- Holds the end of a limp thumb in a powered therapy glove, from the palm side.
- Datum: the glove's cross seam on the thumb's back, x toward the tip, z up from the joint line.
- It is sewn along both sides and round the tip to the back cloth, whose edge lies at z = 1.5. That edge is 45 mm long, 26.4 mm wide at x = 0, 23.5 mm at x = 14 and rounded at the tip. From y = 0 it reaches 11.4 and 15 mm at x = 0, and 9.5 and 14 mm at x = 14, the more on the index finger's side.
- Thumb: end joint at x = 17.5, bending 60° toward this part; about 17 mm wide there and 7 mm deep below the joint line.
- When the glove opens the hand, this part lifts the thumb's pad with about 12 N, 12.5 mm ahead of the joint.
- A helper or the other hand slides the thumb in.
- Skin contact, sweat. 20,000 a year.

A thumb that cannot push needs a wide way in and a snug end. The pocket is 1.5 mm stretch laminate, cut flat and stretched to its round shape by the thumb, because darts would press on the skin.

At the end joint it leaves about 1 mm under the thumb, so the lift reaches the thumb's pad without much slack. Toward the open end it flares into a loop, from 10 to about 12 mm below the joint line and out to the full 26.4 mm of the back cloth.

A slit 4 mm wide crosses the belly at x = 14, only 3.5 mm from the joint. The belly lies about 10 mm below the joint, so a 60° bend shortens it by about 10 mm; closing the slit takes up the first 4 mm before cloth bunches under the thumb. It ends short of the side seams, which stay whole to carry the lift.

CAD program (CadQuery, mm):

```python
"""Thumb pocket. Origin and z are the brief's, but x runs the other way: here the tip points along -x. y runs toward the index finger."""

import math
import cadquery as cq

CLOTH = 1.5                      # laminate
FINGER_W, SEAM_Z = 22, 1.5       # the side seam lies where a sleeve is widest
BELLY_FULL = 2.1                 # a sleeve's section below that seam: 2 is an ellipse, more is squarer
TIP_ROUND, TIP_RISE = 13, 31     # lengths over which a tip rounds off: in plan and on its belly
SLIT_D, SLIT = 4, (-14, -9)      # the slit across a pocket, behind which it flares into a loop
SLEEVE = [(-45, -12, 10.5, -9.5), (-30, -11.5, 12, -9.5), (-14, -9.5, 14, -10), (-3, -12, 14.5, -12),
          (8, -9, 18, -13), (19, -13.5, 34, -13), (32, -18, 38, -13)]     # x, both sides, belly; its root laps over the cloth round the hand
LAST_FOOT = 18                   # a last's straight sides run on so far from the seam


def eased(rows, x):
    """The row at x, on curves through the rows that don't overshoot."""
    k = max(0, sum(row[0] <= x for row in rows[:-1]) - 1)
    run, row = rows[k + 1][0] - rows[k][0], []
    t = (x - rows[k][0]) / run
    for column in list(zip(*rows))[1:]:
        rates = [(b - a) / (after[0] - before[0]) for a, b, before, after in zip(column, column[1:], rows, rows[1:])]
        slopes = [rates[0], *[2 * p * q / (p + q) if p * q > 0 else 0 for p, q in zip(rates, rates[1:])], rates[-1]]
        row.append(column[k] + run * t * (rates[k] * t * (3 - 2 * t) + (1 - t) * (slopes[k] * (1 - t) - slopes[k + 1] * t)))
    return row


def bow(x, y0, y1, z, high, full=BELLY_FULL):
    """Points across x, from one side at z over a crown that is so high to the other."""
    points = []
    for k in range(13):
        c, s = -math.cos(math.pi * k / 12), math.sin(math.pi * k / 12)
        size = (abs(c) ** full + abs(s) ** full) ** (1 / full)
        points.append(cq.Vector(x, (y0 + y1) / 2 + c * (y1 - y0) / 2 / size, z + s * high / size))
    return points


def bow_line(points):
    ends = [cq.Vector(0, 0, b.z - a.z) for a, b in (points[:2], points[-2:])]
    return cq.Edge.makeSpline(points, tangents=ends, parameters=list(range(len(points))), scale=False)


def lofted(bows, foot):
    """A last through bows, each on two straight legs that end at z = foot."""
    wires = []
    for points in bows:
        first, final = (cq.Vector(p.x, p.y, foot) for p in (points[0], points[-1]))
        wires.append(cq.Wire.assembleEdges([
            bow_line(points),
            cq.Edge.makeLine(points[-1], final),
            cq.Edge.makeLine(final, first),
            cq.Edge.makeLine(first, points[0]),
        ]))
    return cq.Workplane(obj=cq.Solid.makeLoft(wires))


def sleeve_last(inset):
    """The belly of a sleeve with its round tip, drawn in by inset."""
    widest, bows = SEAM_Z + 0.2, []
    tip, length = SLEEVE[0][0] + inset, SLEEVE[-1][0] - SLEEVE[0][0] - inset
    count = round(length / 4)
    for d in [0.04, 0.2, 0.6, 1.3, 2.4, 4, *[6 + (length - 6) * k / count for k in range(count + 1)]]:
        y0, y1, belly = eased(SLEEVE, tip + d)
        wide, high = (math.sqrt(1 - max(0, 1 - d / (run - inset)) ** 2) for run in (TIP_ROUND, TIP_RISE))
        y, half = (y0 + y1) / 2, ((y1 - y0) / 2 - inset) * wide
        bows.append(bow(tip + d, y - half, y + half, widest, (belly + inset - widest) * high))
    return lofted(bows, SEAM_Z + LAST_FOOT)


room = cq.Workplane("XY").box(60, 40, 20 + SEAM_Z, centered=False).translate((-60, -20, -20))
slit = cq.Workplane("XZ").moveTo(*SLIT).circle(SLIT_D / 2).extrude(FINGER_W, both=True)

# The cloth between two lasts, as far as it lies in the room.
result = room.intersect(sleeve_last(0)).cut(sleeve_last(CLOTH)).cut(slit)
```
